Under each leg of a foosball table a levelling foot is turned by hand to take up an uneven floor, and it must carry 450 N. It is built round a standard M8 × 40 hexagon bolt that points upwards, the head 13 mm across flats and 5.3 mm high with its shank side 27 mm above the floor; the bolt screws into a nut under the leg whose 30 mm flange is 36.2 mm above the floor when the foot is wound fully in. Three countersunk screws hold the flange; their 7 mm heads sit on a 21 mm circle and stand 0.2 mm proud of it. Floors are indoor wood, tile or carpet, the table gets pushed sideways in play, and the yearly need is 80,000.

A disc gripped by hand has to turn the bolt, so polypropylene is moulded over the bolt's head and the hexagon keys the two together.

The base is 72 mm across, which spreads the load on carpet and gives the fingers a rim to hold. From the rim the foot rises as a dome to a 21 mm hub, then to a 14 mm neck. The neck ends at 36.2 mm, where it meets the nut's flange and stops the foot. The screw heads leave a circle of 21 - 7 = 14 mm free there, and the neck tapers to 13.6 mm to pass between them.

A solid disc would cool slowly and sink, so the underside is cored out to walls of about 3 mm with six radial ribs. The hub is hollow too, up to 3 mm below the head. That 3 mm floor carries the load in shear round a 14 mm hole: 450 / (π × 14 × 3) = 3.4 MPa, which is low for polypropylene.

The model, in CadQuery:

```python
"""Foot. A ribbed dome, moulded over the head of its stud."""

import math

import cadquery as cq

LEG_Z = 42
PLUG_LIP_T = 4
PLUG_Z = LEG_Z - PLUG_LIP_T
FOOT_D, FOOT_RIM, FOOT_DOME, FOOT_WALL = 72, 7, 22, 3
HUB_D, NECK_D, FOOT_RIBS, FOOT_RIB_T = 21, 14, 6, 2
STUD_L = 40
STUD_Z = 27
STUD_D, STUD_AF, STUD_HEAD = 8, 13, 5.3
FOOT_NUT = (8, 12, 10, 30, 1.8)
FOOT_H = PLUG_Z - FOOT_NUT[-1]


def foot_body():
    r = FOOT_D / 2
    section = (
        cq.Sketch()
        .polygon([(0, 0), (r, 0), (r - 0.3, FOOT_RIM), (HUB_D / 2 + 0.2, FOOT_DOME), (HUB_D / 2, STUD_Z + FOOT_WALL),
                  (NECK_D / 2, STUD_Z + 2 * FOOT_WALL), (NECK_D / 2 - 0.2, FOOT_H), (0, FOOT_H), (0, 0)])
        .vertices(cq.selectors.BoxSelector((0, FOOT_RIM - 1, -1), (FOOT_D, FOOT_DOME + 1, 1)))
        .fillet(FOOT_WALL)
    )
    return cq.Workplane("XZ").placeSketch(section).revolve(360, (0, 0, 0), (0, 1, 0))


def make_stud():
    shank = cq.Workplane("XY").circle(STUD_D / 2).extrude(-STUD_L)
    return cq.Workplane("XY").polygon(6, STUD_AF / math.cos(math.pi / 6)).extrude(STUD_HEAD).union(shank)


r, floor = FOOT_D / 2 - FOOT_WALL, STUD_Z - STUD_HEAD - FOOT_WALL
section = (
    cq.Sketch()
    .polygon([(HUB_D / 2 - 0.6, 0), (r, 0), (r - 0.3, FOOT_RIM - 1.8), (HUB_D / 2, FOOT_DOME - FOOT_WALL),
              (HUB_D / 2 - 0.6, 0)])
    .vertices(cq.selectors.BoxSelector((0, 1, -1), (FOOT_D, FOOT_DOME, 1)))
    .fillet(1)
)
pockets = cq.Workplane("XZ").placeSketch(section).revolve(360, (0, 0, 0), (0, 1, 0))

# ribs thicken by 1 degree a side towards the dome
rib_top = (FOOT_RIB_T + 0.5) / 2
rib_foot = rib_top - FOOT_DOME * math.tan(math.radians(1))
rib = (
    cq.Workplane("YZ")
    .polyline([(-rib_foot, 0), (rib_foot, 0), (rib_top, FOOT_DOME), (-rib_top, FOOT_DOME)])
    .close()
    .extrude(FOOT_D / 2)
)
for i in range(FOOT_RIBS):
    pockets = pockets.cut(rib.rotate((0, 0, 0), (0, 0, 1), i * 360 / FOOT_RIBS))

hub_pocket = (
    cq.Workplane("XZ")
    .polyline([(0, 0), (HUB_D / 2 - FOOT_WALL, 0), (HUB_D / 2 - FOOT_WALL - 0.5, floor), (0, floor)])
    .close()
    .revolve(360, (0, 0, 0), (0, 1, 0))
    .faces(">Z")
    .edges()
    .fillet(1)
)

stud = make_stud().rotate((0, 0, 0), (1, 0, 0), 180).translate((0, 0, STUD_Z))

result = foot_body().cut(pockets).cut(hub_pocket).cut(stud)
```
